In a sprayer's drop leg, this piece carries liquid from an inlet block down to a tee, and holds the tee up. Both have parallel Rp1/2 ports, with 15 mm of thread in an 18 mm deep hole, and the ports face each other with their mouths 198 mm apart. The outlets in the tee lie 27 mm below the lower mouth, where stones and stems push sideways with up to 60 N. The joints must seal at 6 bar and must not turn, or the spray loses its aim. Low weight helps, since this section swings aside when hit. It works among wet leaves, mud and fertiliser; 3,000 a year.

Half-inch pipe already has the right outside diameter for this thread, so the part is a length of stock with two threaded ends. Aluminium weighs a third of what steel would, and anodising protects it.

Each end has a 1:16 taper thread. In a parallel port it binds by hand at 8.2 mm, and a wrench drives it about 1.5 turns further, to 11 mm. The wedged threads then carry bending and twist. They don't seal dry, because a spiral gap stays between crests and roots. Anaerobic thread sealant, with activator on the aluminium, must fill it, and it also helps to keep the joints from turning. With 198 mm between the mouths, that makes the tube 220 mm long. The thread runs 13.2 mm, so about 2 mm stays outside each port.

The wall is 2.8 mm, because the thread cuts into it: about 1.2 mm remains under the thread at the tip. The worst bending is at the upper port, 60 N x 225 mm = 13.5 N m. Over about 336 mm³ at the thread's root that is 40 MPa. The 15.7 mm bore hardly slows the flow.

CAD program (CadQuery, mm):

```python
"""Drop tube, upright along Z. Its lower tip is at z = 0, and the lower port's mouth at z = 11."""

import cadquery as cq

BSP_1_2 = (20.955, 1.814, 19.15)  # the ports' Rp1/2 thread: major diameter, pitch, core hole
TAPER = 1 / 16
TUBE_GAUGE = 8.2
PIPE_D, TUBE_FREE = 21.3, 198
TUBE_WALL = 2.8
TUBE_IN = 11
TUBE_CONE = TUBE_GAUGE + (PIPE_D - BSP_1_2[0]) / TAPER  # here the taper runs out into the pipe
TUBE_L = TUBE_FREE + 2 * TUBE_IN


def turned(points):
    """A solid of revolution about Z from (radius, z) corners."""
    return cq.Workplane("XZ").polyline(points).close().revolve(360, (0, 0, 0), (0, 1, 0))


def male_end(size, length, relief, neck, gauge=0):
    """(radius, distance from the tip) along a male thread with its lead-in and the relief before its shoulder; with a gauge length it tapers."""
    lead, end, slope = round(0.7 * size[1], 1), length - relief, TAPER / 2 if gauge else 0
    r0, r1 = (size[0] / 2 + slope * (s - gauge) for s in (lead, end))
    return [(r0 - lead, 0), (r0, lead), (r1, end), (neck / 2, end), (neck / 2, length)]


TUBE_END = male_end(BSP_1_2, TUBE_CONE, 0, PIPE_D, TUBE_GAUGE)[:3]

end = [(PIPE_D / 2 - TUBE_WALL, 0), *TUBE_END]
tube = turned(end + [(r, TUBE_L - z) for r, z in reversed(end)])

result = tube
```
